- Turns a melt-pumping screw from a gearbox and passes the screw's thrust to a bearing.
- Datum: underside of a 6202 bearing (15 × 35 × 11 mm), z = 0, axis vertical. The bearing is held from above at its outer ring.
- Gearbox shaft: 8 mm with a 1 mm deep flat, coming down to z = −0.2. It must take no thrust.
- Screw: 16 mm shoulder at z = −8; above it a 7.98 mm stub, 7 mm long, with a 1 mm deep flat.
- Housing: 22 mm bore below the bearing, down to z = −8.5.
- Loads: 2 kN upward, 6.5 N m peak, 60 rpm, about 60 °C.
- Screw, coupling and bearing lift out together.
- 300 a year.

One turned piece can be both shaft joint and bearing journal, which keeps the stack short. The lower 8 mm is a 20 mm head that fits the 22 mm bore. Its step pushes on the bearing's inner ring, outside that ring's 0.6 mm corner, over about 108 mm², at 18.5 MPa. Above it an 11 mm journal fills the bearing.

A D-shaped bore runs right through, 8.03 mm across with its flat 3.02 mm from the axis. Both shafts drive on their flats. The gearbox shaft is free to slide, so thrust stops at the bearing. An M4 cross thread, 4 mm above the lower face, holds the screw's stub so that it comes out with the coupling.

42CrMo4 suits the reversing torque on a wall of about 3.5 mm. The blank is turned and the D broached. The journal is ground to 15.01 mm for a light press, and the piece is blackened against rust.

CAD program (CadQuery, mm):

```python
"""Coupling. Origin on the axis in its lower face, 8 mm below the bearing's underside (the brief's z = -8); z points up."""

import math

import cadquery as cq

THRUST_BEARING = (15, 35, 11)
STUB_D = 8
FLAT_DEEP = 1
COUPLING_D, COUPLING_HEAD, COUPLING_SCREW, JOURNAL_D = 20, 8, 4, THRUST_BEARING[0] + 0.01  # journal m5
COUPLING_LONG = COUPLING_HEAD + THRUST_BEARING[2]


def turned(*outline):
    """A body of revolution about z from (radius, z) corners."""
    return cq.Workplane("XZ").polyline(outline).close().revolve(360, (0, 0), (0, 1))


def d_bore(depth):
    """Fits the 8 mm shafts of screw and gearbox, and their flats."""
    radius = STUB_D / 2 + 0.015
    flat = STUB_D / 2 - FLAT_DEEP + 0.02
    half = math.sqrt(radius**2 - flat**2)
    return (
        cq.Workplane("XY")
        .moveTo(flat, -half)
        .threePointArc((-radius, 0), (flat, half))
        .close()
        .extrude(depth)
    )


r, journal = COUPLING_D / 2, JOURNAL_D / 2
screw_hole = cq.Workplane("YZ").center(0, COUPLING_SCREW).circle(4 / 2).extrude(r + 1)
coupling = (
    turned(
        (0, 0),
        (r - 0.5, 0),
        (r, 0.5),
        (r, COUPLING_HEAD),
        (journal, COUPLING_HEAD),
        (journal, COUPLING_LONG - 0.5),
        (journal - 0.5, COUPLING_LONG),
        (0, COUPLING_LONG),
    )
    .cut(d_bore(COUPLING_LONG))
    .cut(screw_hole)
)

result = coupling
```
